The rear end of a clamp's air cylinder has an opening that must be shut tight at 6 bar. Take the bottom of the barrel's rear recess as datum.

The recess is 40 mm across and 2.8 mm deep. From its bottom a smooth 22 mm bore runs forward 11.2 mm to a lip. A rubber bead fills the first 2.5 mm behind the lip, and a moving screw head can reach 2.7 mm behind it, so up to 8.5 mm of the bore is free. The barrel has two M3 threads, 8 mm deep, at 14.5 mm left, 8 mm up and at 14.5 mm right, 8 mm down, seen from the front.

Fitters should be able to take the part off with a hex key and renew its seal. It faces weld spatter and hose traffic. 1,500 a year.

Six bar on the 22 mm bore is 228 N, or 114 N on each M3 screw, so two screws are plenty. The work is in the sealing.

I put the seal on a spigot, 21.95 mm in diameter and 6 mm long, which leaves 2.5 mm to the moving screw head. A groove in its middle, 2 mm wide with a 19.6 mm root, takes a 1.5 mm O-ring. The ring has 1.2 mm of radial room, so it is squeezed by a fifth, and it seals however tightly the screws are done up.

The plate is 39.8 mm across and 3.5 mm thick, so it stands 0.7 mm proud of the barrel. All of this is round and comes off one bar of 6061-T6 on the lathe. The two 3.4 mm screw holes are drilled in a jig, and the part is anodised.

The model, in CadQuery:

```python
"""Rear cover."""

import cadquery as cq

LEAD_IN = 0.3
CLEARANCE = {3: 3.4, 4: 4.5, 5: 5.5, 6: 6.6}
BORE = 40
SPIGOT_PLAY = 0.05
RING_GROOVE_DEPTH = 1.2
RING_GROOVE_WIDTH = 2
COVER_D = 40
COVER_T = 3.5
COVER_SCREWS = [(-14.5, 8), (14.5, -8)]
COVER_HOLE = 22
COVER_SPIGOT = 6


def ring_groove(root_d, start, width):
    """The room of an outside groove, from start up along Z."""
    return cq.Workplane("XY", origin=(0, 0, start)).circle(BORE).circle(root_d / 2).extrude(width)


cover = (
    cq.Workplane("XY")
    .circle(COVER_D / 2 - 2 * SPIGOT_PLAY)
    .extrude(-COVER_T)
    .faces(">Z")
    .workplane()
    .circle((COVER_HOLE - SPIGOT_PLAY) / 2)
    .extrude(COVER_SPIGOT)
    .faces("<Z or >Z")
    .edges()
    .chamfer(LEAD_IN)
    .cut(ring_groove(COVER_HOLE - 2 * RING_GROOVE_DEPTH, (COVER_SPIGOT - RING_GROOVE_WIDTH) / 2, RING_GROOVE_WIDTH))
    .faces(">Z")
    .workplane(origin=(0, 0, 0))
    .pushPoints(COVER_SCREWS)
    .hole(CLEARANCE[3])
)

result = cover
```
